In each pole of a 250 A switch, this piece takes the current from a fixed contact tip to the outgoing terminal. Sizes are from the rotor's axis: y outward to the terminal, z forward.

- Contact tip, 8 x 8 mm, brazed on at y 27, on a face at z 11 that looks backward.
- A moulded prop in front of the tip, at y 24 to 30 and z 14 to 20, takes the closing blow.
- Current under the tip must run inward, toward the rotor, then return outward in front of it, so that its field drives the arc outward.
- Housing seat at z 23, with two 2.9 mm screws at y 43, 8 mm either side of the middle.
- An arc chute fills y 25 to 49 behind the tip. The only way back past it is between y 52.1 and 55.7.
- Terminal: M8 bolt at y 71, lug face at z -7 looking forward; lugs reach in to y 58.5.
- Chamber 27.2 mm wide, ending at y 80.
- 250 A steady, 3.6 kA for one second.

One flat bar can make the whole path without a joint, so I bend it from 26 x 3 mm copper. That is 78 mm², or 3.2 A/mm². At the two screw holes 58 mm² remain, 4.3 A/mm², and the one-second fault warms that section by about 20 K.

The bar starts under the tip, runs inward, folds back through a U with a 6 mm gap, and lies along the housing to the screws. The prop fills that gap under the tip, because brazing leaves the copper there too soft to take the blows alone. Two right-angle bends then take it back past the chute and out to the terminal. All bends have an inside radius of 3 mm, one thickness. The last one ends at y 58.5, so the lug lies on flat copper.

The screw holes stay almost 5 mm clear of the next bend. Holes are drilled in a jig after bending, and silver plating comes last, because brazing the tip would spoil it.

The part in CadQuery (millimetres):

```python
"""Load conductor.

y is as in the brief, but z runs backward here, from a plane 26 mm in front of the rotor's axis.
"""

import cadquery as cq

FLOOR = 3
SPLIT = 26
TERMINAL, PAD, BOLT_HOLE, PAD_END = 71, 19, 8.4, 78.5  # M8 terminals at 8 N m, for lugs and for bars to 25 wide that end 12.5 past the bolt
BAR_T, BAR_W, BAR_R = 3, 26, 4.5
U_CENTRE = 21
RUNNER_END = 33
LOAD_DROP = 54
LOAD_SCREW = 43
LOAD_SCREW_X = 8
U_TOP = FLOOR + 2 * BAR_R + BAR_T
LOAD_FRONT, LOAD_PAD = 2 * SPLIT - FLOOR, 2 * SPLIT - PAD + BAR_T
SCREW_HOLE = 3.3

path = (
    cq.Workplane("YZ")
    .moveTo(RUNNER_END, U_TOP - BAR_T / 2)
    .hLine(U_CENTRE - RUNNER_END)
    .tangentArcPoint((0, -2 * BAR_R))
    .hLine(LOAD_DROP - BAR_R - U_CENTRE)
    .tangentArcPoint((BAR_R, BAR_R))
    .vLine(LOAD_FRONT - PAD - 2 * BAR_R)
    .tangentArcPoint((BAR_R, BAR_R))
    .hLine(PAD_END - LOAD_DROP - BAR_R)
)

conductor = (
    cq.Workplane("XZ", origin=(0, RUNNER_END, U_TOP - BAR_T / 2))
    .rect(BAR_W, BAR_T)
    .sweep(path)
)

conductor = (
    conductor.copyWorkplane(cq.Workplane("XY", origin=(0, 0, LOAD_PAD)))
    .pushPoints([(0, TERMINAL)])
    .hole(BOLT_HOLE)
    .pushPoints([(-LOAD_SCREW_X, LOAD_SCREW), (LOAD_SCREW_X, LOAD_SCREW)])
    .hole(SCREW_HOLE)
)

result = conductor
```
